Please design the beam of a belt-driven slide, 300 a year. It joins two end housings 740 mm apart and encloses guide and belt. Datum: centre of the underside.
- Rail 15 wide, 696 long, seated at z 27 to within 0.03 mm, and located sideways. Its M4 screws pull on a steel nut strip 10 x 4, top at z 24.7.
- Saddle, 40 wide, travels at z 51 to 58.5; ball blocks 34 wide below it. Its 24.8 wide neck leaves through the top.
- Belt 25 wide: upper run z 63.1 to 66.4, which must close the top opening; lower run z 13.6 to 16.9.
- Housings: M5 at (±8, 7) and (±10.5, 23.5), 4 mm dowels at (±27.5, 61).
- M6 slot nuts (size 6, 30 series) below at x ±20; M5 nuts (size 6, 20 series) in both flanks.
- The carriage plate passes above z 70, its lips 67 apart.

Belt compression reaches 1,150 N. Dry hall, chips.

One constant section does nearly everything here, so I extrude it in 6063-T6, saw it to 740 mm and clear anodise it. It is 65 x 69 mm, which leaves 1 mm to the carriage plate all round.

The top slot is 27 mm: 1 mm beside the belt and 1.1 beside the neck. The chamber is 46 wide at the saddle, 3 mm clear each side. The lower belt run gets its own tunnel, 28 x 5.8, with 1.6 mm below the belt and 0.9 above its teeth.

An extruded face is not true to 0.03 mm, so the rail seat is milled, in the same clamping as the ends. The rail bears against the left edge; the right one stands 0.5 mm off, so that only one locates. Below lies a 10.6 x 4.7 channel for the nut strip, with a 5 mm slit for the screws.

The screw and dowel holes are extruded as ports. The ends then only need M5 taps, 15 deep, and a drill and reamer, 9 deep.

The part in build123d (millimetres):

```python
"""Profile."""

import math
from build123d import *

TAP_DRILL = {3: 2.5, 4: 3.3, 5: 4.2, 6: 5.0}
DRILL_POINT = 140
WIDTH, PROFILE_H, PROFILE_L, PROFILE_EDGE = 65, 69, 740, 1
SLOT_W = 27
BAND_X, BAND_DEPTH, LINE_W, LINE_DEPTH = (18.5, 30), 0.4, 0.8, 0.9  # the sunk band on each wing and its two lines
WING_T, CHAMBER_W, CHAMBER_FLOOR, SKIN = 4.5, 46, 29.5, 3
BAY_Z = (37, 41)  # the flank thickens here behind the upper slot
BASE_SLOT = (6.2, 3, 16.3, 5.5, 9.75)  # slot 6 of 30 mm profiles, for M6 slot nuts
SIDE_SLOT = (6.2, 1.8, 11, 4, 6.3)  # slot 6 of 20 mm profiles, for M5 drop-in and hammer nuts
BASE_SLOT_X, SIDE_SLOT_Z = 20, (18, 48)
TUNNEL_W, TUNNEL_Z = 28, (12, 17.8)  # way of the returning belt
SIDE_VOID = ((16.5, 12), (24, 26.5))
BASE_VOID = ((-3.5, 2.5), (3.5, 9.5))
VOID_R = 1.5
RAIL_Z, SEAT_RELIEF = 27, 0.5  # milled seat; the rail bears on its left edge
CHANNEL_W, CHANNEL_Z, CHANNEL_SLIT = 10.6, (20, 24.7), 5  # holds the nut strip
TIE_X = (8, 10.5)
TIE_Z = (7, 23.5)
TIE_THREAD = 15
DOWEL_D = 4
DOWEL_X = 27.5
DOWEL_Z = 61
DOWEL_HOLE = 9
DOWEL_PORT = 3.4
RAIL_W = 15
SIDES = (-1, 1)
TIES = [(s * x, z) for x, z in zip(TIE_X, TIE_Z) for s in SIDES]
DOWELS = [(s * DOWEL_X, DOWEL_Z) for s in SIDES]


def facing_y(y, side):
    """A face across the travel that looks toward side; its first axis is x, its second z (or -z, looking toward +y)."""
    return Plane(origin=(0, y, 0), x_dir=(1, 0, 0), z_dir=(0, side, 0))


def on_y(y, side, points):
    """Places (x, z) on such a face, for holes that run into it."""
    return [facing_y(y, side).location * Pos(x, -side * z) for x, z in points]


def bored(*steps, point=False):
    """The room of a hole from z = 0 down, in steps of (diameter, depth); point: it ends in the drill's cone."""
    outline, top = [(0, 0)], 0
    for d, depth in steps:
        outline += [(d / 2, -top), (d / 2, -depth)]
        top = depth
    tip = steps[-1][0] / 2 / math.tan(math.radians(DRILL_POINT / 2)) if point else 0
    with BuildPart() as room:
        with BuildSketch(Plane.XZ):
            Polygon(*outline, (0, -top - tip), align=None)
        revolve(axis=Axis.Z)
    return room.part


def t_slot(gap, lip, wide, side, deep):
    """Outline of a T-slot: (across, depth)."""
    half = [(gap / 2, 0), (gap / 2, lip), (wide / 2, lip), (wide / 2, side), (wide / 2 - deep + side, deep)]
    return [(-u, v) for u, v in half] + half[::-1]


def profile_section(seat_stock=0.0):
    """The extruded section, in x and z. The die leaves seat_stock on the rail's seat."""
    half, top, inner = WIDTH / 2, PROFILE_H, CHAMBER_W / 2
    band_in, band_out = BAND_X
    outside = [
        *[(BASE_SLOT_X + u, v) for u, v in t_slot(*BASE_SLOT)], (half - PROFILE_EDGE, 0), (half, PROFILE_EDGE),
        *[(half - v, z + u) for z in SIDE_SLOT_Z for u, v in t_slot(*SIDE_SLOT)], (half, top - PROFILE_EDGE), (half - PROFILE_EDGE, top),
        (band_out, top), (band_out - LINE_W / 2, top - LINE_DEPTH), (band_out - LINE_W, top - BAND_DEPTH),
        (band_in + LINE_W, top - BAND_DEPTH), (band_in + LINE_W / 2, top - LINE_DEPTH), (band_in, top),
        (SLOT_W / 2, top), (SLOT_W / 2, top - WING_T), (inner - VOID_R, top - WING_T), (inner, top - WING_T - VOID_R),
        (inner, BAY_Z[1] + VOID_R), (half - SKIN, BAY_Z[0]), (half - SKIN, CHAMBER_FLOOR + VOID_R), (half - SKIN - VOID_R, CHAMBER_FLOOR)]

    def seat(edge):
        return [(edge - seat_stock, CHAMBER_FLOOR), (edge - seat_stock, RAIL_Z + seat_stock), (CHANNEL_SLIT / 2, RAIL_Z + seat_stock),
                (CHANNEL_SLIT / 2, CHANNEL_Z[1]), (CHANNEL_W / 2, CHANNEL_Z[1]), (CHANNEL_W / 2, CHANNEL_Z[0])]

    right = outside + seat(RAIL_W / 2 + SEAT_RELIEF)
    left = [(-x, z) for x, z in outside + seat(RAIL_W / 2)]
    mirrored = [(-x, z) for x, z in SIDE_VOID]
    tunnel = ((-TUNNEL_W / 2, TUNNEL_Z[0]), (TUNNEL_W / 2, TUNNEL_Z[1]))
    with BuildSketch() as section:
        Polygon(*right, *left[::-1], align=None)
        for (x0, z0), (x1, z1) in (tunnel, BASE_VOID, SIDE_VOID, mirrored):
            with Locations(((x0 + x1) / 2, (z0 + z1) / 2)):
                RectangleRounded(abs(x1 - x0), z1 - z0, VOID_R, mode=Mode.SUBTRACT)
        with Locations(*TIES):
            Circle(TAP_DRILL[5] / 2, mode=Mode.SUBTRACT)  # screw ports
        with Locations(*DOWELS):
            Circle(DOWEL_PORT / 2, mode=Mode.SUBTRACT)
    return section.sketch


section = profile_section()
thread, seat = bored((5, TIE_THREAD)), bored((DOWEL_D, DOWEL_HOLE))
with BuildPart() as profile:
    with BuildSketch(Plane.XZ):
        add(section)
    extrude(amount=PROFILE_L / 2, both=True)
    for end in SIDES:
        with Locations(*on_y(end * PROFILE_L / 2, end, TIES)):
            add(thread, mode=Mode.SUBTRACT)
        with Locations(*on_y(end * PROFILE_L / 2, end, DOWELS)):
            add(seat, mode=Mode.SUBTRACT)

result = profile.part
```
